This piece slides in a water valve's 50 mm bore and presses a rubber disc onto the seat. Datum: the seat lip's plane, on the bore's axis, positive downstream.

The disc is 37 mm across and 5 mm thick, and is squeezed by 0.8 mm when shut. An M6 × 12 screw holds it through a 5.8 mm high retainer. A flat lever, 18 mm wide and 5 mm thick, crosses the bore and moves the plug. Its pivot lies 29 mm downstream and 39.5 mm off the axis. When shut it leans 1.2° upstream; when open, 12.6° downstream. It must also be able to pull a stuck disc off.

The lever pushes with 970 N in normal use and 1,950 N if the tank floods. At least 616 mm², the area of the 28 mm seat bore, must stay open past the plug, and the bore ends 61 mm downstream. Gritty drinking water, up to 80 °C; 10,000 a year.

The shape has ribs, a cup and a through window, which suits investment casting in 304. Only the cup floor and the M6 hole are machined.

When shut, the lever's edge crosses the axis about 19 mm from the lip. The squeezed disc takes 4 mm of that, so the pushing face lies 15 mm behind the cup floor.

That face is an R60 crown, because a small radius would dent under 970 N. As the lever tilts 12.6° the contact walks 60 × sin 12.6° = 13 mm off the axis, so a web carries the crown out to 15 mm each side. The window is 21 mm long; at full tilt 0.8 mm of play remains round the lever. Its far end is an R10 heel for pulling.

The cup is 40 mm across and leaves a 5 mm ring for water, about 650 mm² between four 3 mm ribs. The ribs run as cast, with 0.7 mm of play in the bore.

CAD program (FreeCAD, mm):

```python
"""Plug. z = 0 is the cup floor and +z looks upstream, to the seat; when shut, the floor lies 4.2 mm downstream of the lip."""

import math
import FreeCAD as App
import Part
from FreeCAD import Vector

CAST_FILLET = 0.8
MOUTH, DRILL_POINT = 0.5, 0.18  # chamfer of tapped holes; a 140 degree point's length per diameter
BARREL_BORE = 50
SEAL_D = 37
CUP_D, CUP_DEPTH, CUP_FLOOR = 40, 3.8, 3.5
GUIDE_D, GUIDE_T, GUIDE_L, GUIDES = BARREL_BORE - 0.7, 3, 36, 4  # the ribs run as cast
CORE_D, CORE_L = 16, 44
NOSE, WINDOW_L, WINDOW_W, HEEL_R = 15, 21, 6, 10  # the lever pulls a stuck disc off by the window's heel
CROWN_L, CROWN_R = 30, 60  # the lever pushes on a crown that is flat enough not to dent
SCREW_D = 6
SCREW_CORE = 5
SCREW_TAP = 9.5
SCREW_DRILL = 11.5


def tapped_hole(d, core, tap, drill):
    """A blind tapped hole from z = 0 down, with a countersunk mouth and the drill's point."""
    point = DRILL_POINT * core
    tip = Part.makeCone(0, core / 2, point, Vector(0, 0, -drill - point))
    bore = Part.makeCylinder(core / 2, drill - tap, Vector(0, 0, -drill))
    thread = Part.makeCylinder(d / 2, tap - MOUTH, Vector(0, 0, -tap))
    mouth = Part.makeCone(d / 2, d / 2 + MOUTH, MOUTH, Vector(0, 0, -MOUTH))
    return tip.multiFuse([bore, thread, mouth])


# slides in the barrel and carries the seal disc
plug = Part.makeCylinder(CORE_D / 2, GUIDE_L, Vector(0, 0, -GUIDE_L))

# guide ribs: the water passes between them
rib = Part.makeBox(GUIDE_D, GUIDE_T, GUIDE_L, Vector(0, -GUIDE_T / 2, -GUIDE_L))
for i in range(GUIDES):
    plug = plug.fuse(rib.rotated(Vector(0, 0, 0), Vector(0, 0, 1), 45 + i * 360 / GUIDES))
plug = plug.common(Part.makeCylinder(GUIDE_D / 2, GUIDE_L, Vector(0, 0, -GUIDE_L))).removeSplitter()
corners = []
for e in plug.Edges:
    c = e.CenterOfMass
    upright = abs(c.z + GUIDE_L / 2) < 0.1
    if upright and math.hypot(c.x, c.y) < CORE_D / 2 + 0.1 and abs(c.y) > 0.1:
        corners.append(e)
plug = plug.makeFillet(2 * CAST_FILLET, corners)

# cup, filleted where the ribs and the core run into it; its rim stays sharp
cup = Part.makeCylinder(CUP_D / 2, CUP_FLOOR + CUP_DEPTH, Vector(0, 0, -CUP_FLOOR))
plug = plug.fuse(cup).removeSplitter()
corners = [
    e for e in plug.Edges
    if -CUP_FLOOR - 0.1 < e.CenterOfMass.z < -0.1
    and (isinstance(e.Curve, Part.Line) or e.Curve.Radius < CUP_D / 2 - 0.1)
]
plug = plug.makeFillet(CAST_FILLET, corners)

plug = plug.fuse(Part.makeCylinder(CORE_D / 2, CORE_L, Vector(0, 0, -CORE_L))).removeSplitter()
web = Part.makeBox(CROWN_L, WINDOW_W, NOSE, Vector(-CROWN_L / 2, -WINDOW_W / 2, -NOSE))  # web that carries the crown
plug = plug.fuse(web).removeSplitter()
plug = plug.cut(Part.makeCylinder(SEAL_D / 2, CUP_DEPTH))

# window for the lever, between crown and heel
window = Part.makeBox(
    CROWN_L + 2, WINDOW_W, WINDOW_L + HEEL_R,
    Vector(-CROWN_L / 2 - 1, -WINDOW_W / 2, -NOSE - WINDOW_L - HEEL_R / 2),
)
crown = Part.makeCylinder(CROWN_R, WINDOW_W, Vector(0, -WINDOW_W / 2, CROWN_R - NOSE), Vector(0, 1, 0))
heel = Part.makeCylinder(HEEL_R, WINDOW_W, Vector(0, -WINDOW_W / 2, -NOSE - WINDOW_L - HEEL_R), Vector(0, 1, 0))
plug = plug.cut(window.cut(crown).cut(heel))

plug = plug.cut(tapped_hole(SCREW_D, SCREW_CORE, SCREW_TAP, SCREW_DRILL))

result = plug.removeSplitter()
Part.show(result)
```
